The fan of a robot vacuum sits in its removable bin and gets its current through two contacts. This is the half on the bin.

It sits in a plain 2.98 mm hole through a 2.5 mm ABS wall and has to stay there by itself. Outside, a nickel-plated spring leaf, 7 mm wide, presses on it with about 2 N and wipes it each time the bin goes in. The two contacts are 11 mm apart. Inside, a 1.2 mm lead is soldered to its end before it is fitted.

It carries 0.7 A at 14.8 V, in dusty air. Quantity: 100,000 a year.

A solid headed pin with a knurled shank does the whole job in one piece. The head, 5.6 mm across and 1.8 mm high, gives the leaf a broad flat target and takes its push against the wall. Between two neighbouring heads 5.4 mm stay free, plenty at 14.8 V.

The shank is 3 mm, only 0.02 mm over the 2.98 mm hole. A moulded hole of this size can vary by some 0.05 mm either way; at 3.03 mm a smooth shank is loose, and the stud can drop out while the bin is out of the robot. So the shank has a straight knurl right under the head, 2 mm long and 3.2 mm across its crests, rolled on after heading; it still bites by 0.17 mm in a 3.03 mm hole. The shank is 6 mm long: 2.5 mm in the wall and 3.5 mm inside for the soldered lead. Its end is chamfered to enter the hole without shaving the plastic.

Brass C260 heads well, solders well and conducts far more than 0.7 A at this section. Cold heading makes such a pin from wire in a stroke or two with hardly any waste, which suits 100,000 a year. Nickel plating keeps the face clean and matches the leaf.

The part in FreeCAD (millimetres):

```python
"""Contact stud."""

import FreeCAD as App
import Part
from FreeCAD import Vector

STUD_D = 3
STUD_L = 6
STUD_HEAD = (5.6, 1.8)
KNURL_D = 3.2  # across its crests
KNURL_L = 2
KNURL_RIDGES = 18


def headed(d, length, head):
    """Cold-headed pin with a chamfered end; z = 0 lies under its head."""
    r, head_r, high = d / 2, head[0] / 2, head[1]
    end = Part.makeCone(r - 0.3, r, 0.6, Vector(0, 0, -length))
    shank = Part.makeCylinder(r, length - 0.6, Vector(0, 0, 0.6 - length))
    rim = Part.makeCylinder(head_r, high - 0.4)
    top = Part.makeCone(head_r, head_r - 0.4, 0.4, Vector(0, 0, high - 0.4))
    return end.multiFuse([shank, rim, top]).removeSplitter()


stud = headed(STUD_D, STUD_L, STUD_HEAD)

# Straight knurl that grips the hole, rolled on after heading; only its ridges are drawn, and they run on into the head
crest = KNURL_D / 2
profile = Part.makePolygon([
    Vector(crest, 0, -KNURL_L),
    Vector(crest - 0.2, 0.2, -KNURL_L),
    Vector(crest - 0.2, -0.2, -KNURL_L),
    Vector(crest, 0, -KNURL_L),
])
ridge = Part.Face(profile).extrude(Vector(0, 0, KNURL_L + 1))
ridges = [ridge.rotated(Vector(0, 0, 0), Vector(0, 0, 1), i * 360 / KNURL_RIDGES) for i in range(KNURL_RIDGES)]
stud = stud.multiFuse(ridges).removeSplitter()

result = stud
Part.show(result)
```
